Our switchgear truck has two side rails, and they need a cross member near the rear wheels. All heights are from the floor and all depths from the truck's front.

The rails' flat tops lie at 160 mm and reach from 540 to 600 mm either side of the middle. Two guide angles, 25 to 75 mm either side of the middle, have their tops at 160 mm too and end at 860 mm; the member must hold their rear ends. Below, the cubicle's fixed rail passes along the middle with its top at 127 mm. The truck's base ends at 870 mm, and earthed metal must stay below 556 mm.

The truck weighs 400 kg. On an uneven floor two wheels carry it, 1.96 kN each, 31 mm inside the rail's upright leg, at 820 mm. That twists each rail with 61 N m. Used indoors; 400 a year.

The member has to tie the rails together, hold the guides and stop the rails from twisting, all without touching the cubicle's rail.

I lay a 100 × 48 × 6 mm channel on top, with its flanges down. They stand on the rails and on both guides at 160 mm, so one straight piece picks up all four. Its lower edge is then 33 mm above the cubicle's rail, and it needs no notch.

At 1170 mm long it covers 45 mm of each rail and leaves 15 mm outside its ends for the weld. It lies from 760 to 860 mm behind the front, so its rear flange ends flush with the guides.

The twist is a small load: 61 N m on a section modulus of about 6.7 cm³ is 9 MPa. S235 is enough and welds easily. The stock section with this outside is the rolled No. 10 channel of GB/T 706. Its web is 5.3 mm and its tapered flanges are 8.5 mm on average, so it is no weaker; the model's even 6 mm walls stand in for it. The channel is sawn to length, drilled in a jig with three 14 mm holes through its web, 460 mm apart, and painted with the frame. The holes lie below the breaker's three poles. They are spare: nothing on the truck is bolted to them.

The model, in build123d:

```python
"""Rear cross channel. Origin: the middle of the web's top face. x points up, y to the truck's front, and z runs across the truck."""

import math
from build123d import *

POLE_PITCH = 460
POLES = {"A": POLE_PITCH, "B": 0, "C": -POLE_PITCH}
REAR_CROSS = (100, 48, 6)
REAR_CROSS_LENGTH = 1170
X = Vector(1, 0, 0)
Z = Vector(0, 0, 1)
STANDING = (Align.CENTER, Align.CENTER, Align.MIN)
CUT = Mode.SUBTRACT


def outline(*corners):
    """A polygon. A corner is a point, (u, v), or, if it is rounded, (point, radius) or (u, v, radius)."""
    corners = [(c, 0) if isinstance(c, Vector) else c if isinstance(c[0], Vector) else (Vector(*c[:2]), sum(c[2:])) for c in corners]
    turns = []
    for k, (point, radius) in enumerate(corners):
        back, ahead = ((corners[n % len(corners)][0] - point).normalized() for n in (k - 1, k + 1))
        half = math.radians(back.get_angle(ahead)) / 2
        leg, crown = radius / math.tan(half), radius / math.sin(half) - radius
        turns.append([point + back * leg, point + (back + ahead).normalized() * crown, point + ahead * leg] if radius else [point])
    return closed(turns)


def closed(turns):
    """The face inside a chain of corners and three-point arcs that straight lines join."""
    arcs = [Edge.make_three_point_arc(*turn) for turn in turns if len(turn) == 3]
    lines = [Edge.make_line(a[-1], b[0]) for a, b in zip(turns, turns[1:] + turns[:1]) if (a[-1] - b[0]).length > 1e-6]
    with BuildSketch() as sketch:
        make_face(arcs + lines)
    return sketch.sketch


def channel(height, width, wall):
    """A channel with its back on the v axis and its flanges toward -u."""
    h = height / 2  # flanges without taper
    return outline((0, -h), (0, h), (-width, h), (-width, h - wall), (-wall, h - wall), (-wall, wall - h), (-width, wall - h), (-width, -h))


def plate(sketch, thickness, mode=Mode.ADD):
    """Extrudes the sketch evenly to both sides."""
    extrude(sketch, amount=thickness / 2, both=True, mode=mode)


def aim(point, way):
    return Location(Plane(Vector(point), z_dir=way))


def drill(d, *points, along=Z, depth=None):
    """Holes through all, or from the points to a depth."""
    with Locations(*[aim(point, along) for point in points]):
        Cylinder(d / 2, depth or 4000, align=STANDING if depth else Align.CENTER, mode=CUT)


with BuildPart() as part:
    plate(channel(*REAR_CROSS), REAR_CROSS_LENGTH)
    drill(14, *[(0, 0, y) for y in POLES.values()], along=X)

result = part.part
```
